We need the middle cover of a drive pack: a sleeve that keeps fingers off thirty moving carriages. It carries no load but a hand's push and the nose cover in front.

Along the axis from the rear face of the pack's front plate, forward positive:

- Front plate: 280 mm across, 0 to 12. M4 threads in its rim at 6, at ±54° and ±126° from the top.
- Rear covers: they end at -205, where they are 288 mm wide inside. The sleeve should tuck under them.
- Nose cover: begins at 58, 294.7 mm wide inside, and slips over the sleeve. It is held by four 2.9 mm tapping screws at 66, at 0°, 90°, 180° and 270°.
- Carriages and their nuts sweep out to 138.75 mm radius, from -258 to -1.

The sleeve goes on from the front, over the plate. Indoors, up to 50 °C inside. Five a year.

It comes on over the 280 mm plate, so nothing inside may be narrower than that. At five a year I print it in PA12 powder; a mould this size would never pay.

The wall is 3.5 mm, 294 mm outside and 287 inside, which clears the nuts by 4.7 mm; at the thicker ends at least 1.6 mm is left. From just behind the plate forward it thickens inward to 6.65 mm. That band does two jobs: its 280.7 mm bore rests on the plate's rim with 0.35 mm of play a side, and it gives the tapping screws enough plastic in their 2.3 mm holes.

At the rear a thin lip, 287 mm across and 8.5 long, tucks under the rear covers, so the seam shows no gap. Its bore of 281.7 still passes the plate. Four 4.5 mm holes with 9 mm counterbores take the M4 screws and sink their heads.

The model, in FreeCAD:

```python
"""Pack barrel. z points forward and x to the top; the rear face of the front plate, the brief's zero, lies at z = 545."""

import math
import FreeCAD as App
import Part
from FreeCAD import Vector

PRINT_PLAY = 0.35
CLEAR = {2.5: 2.9, 3: 3.4, 4: 4.5, 5: 5.5, 6: 6.6, 8: 9, 10: 11, 12: 13.5, 16: 17.5, 20: 22, 24: 26}
Z = Vector(0, 0, 1)


def shifted(places, z):
    return [(p + way * z, way) for p, way in places]


def turn(points):
    """Revolves a half section of (radius, z) about the z axis."""
    corners = [Vector(x, 0, z) for x, z in points]
    face = Part.Face(Part.makePolygon(corners + corners[:1]))
    return face.revolve(Vector(0, 0, 0), Z, 360)


def boss(places, d, height):
    return [Part.makeCylinder(d / 2, height, p, way) for p, way in places]


def drill(places, d, depth):
    return [Part.makeCylinder(d / 2, depth, p, way * -1) for p, way in places]


FRONT_PLATE_Z, FRONT_PLATE_T, FRONT_PLATE_R = 545, 12, 140
SHELL_WALL = 3.5
BARREL_COVER_R = 147
SEAM_Z = 340
NOSE_Z = 603


def radial(r, z, angles):
    """Places on a circle, each a point and its outward direction."""
    ways = [Vector(math.cos(math.radians(a)), math.sin(math.radians(a)), 0) for a in angles]
    return [(way * r + Z * z, way) for way in ways]


SHELL_ANGLES = (-54, 54, 126, 234)
BARREL_SCREWS = radial(BARREL_COVER_R - 2.5, FRONT_PLATE_Z + FRONT_PLATE_T / 2, SHELL_ANGLES)
NOSE_SCREWS = radial(150, NOSE_Z + 8, (0, 90, 180, 270))

r, inner, rib = BARREL_COVER_R, BARREL_COVER_R - SHELL_WALL, FRONT_PLATE_R + PRINT_PLAY
barrel = turn([(rib + 0.5, SEAM_Z - 8), (inner, SEAM_Z - 8), (inner, SEAM_Z + 0.5), (r, SEAM_Z + 0.5), (r, NOSE_Z + 16), (rib, NOSE_Z + 16), (rib, FRONT_PLATE_Z - 2),
               (inner, FRONT_PLATE_Z - 8), (inner, SEAM_Z + 10), (rib + 0.5, SEAM_Z + 4)])
barrel = barrel.cut(drill(BARREL_SCREWS, CLEAR[4], 6))
barrel = barrel.cut(boss(BARREL_SCREWS, 9, 5))
barrel = barrel.cut(drill(shifted(NOSE_SCREWS, -2), 2.3, 9))

result = barrel
Part.show(result)
```
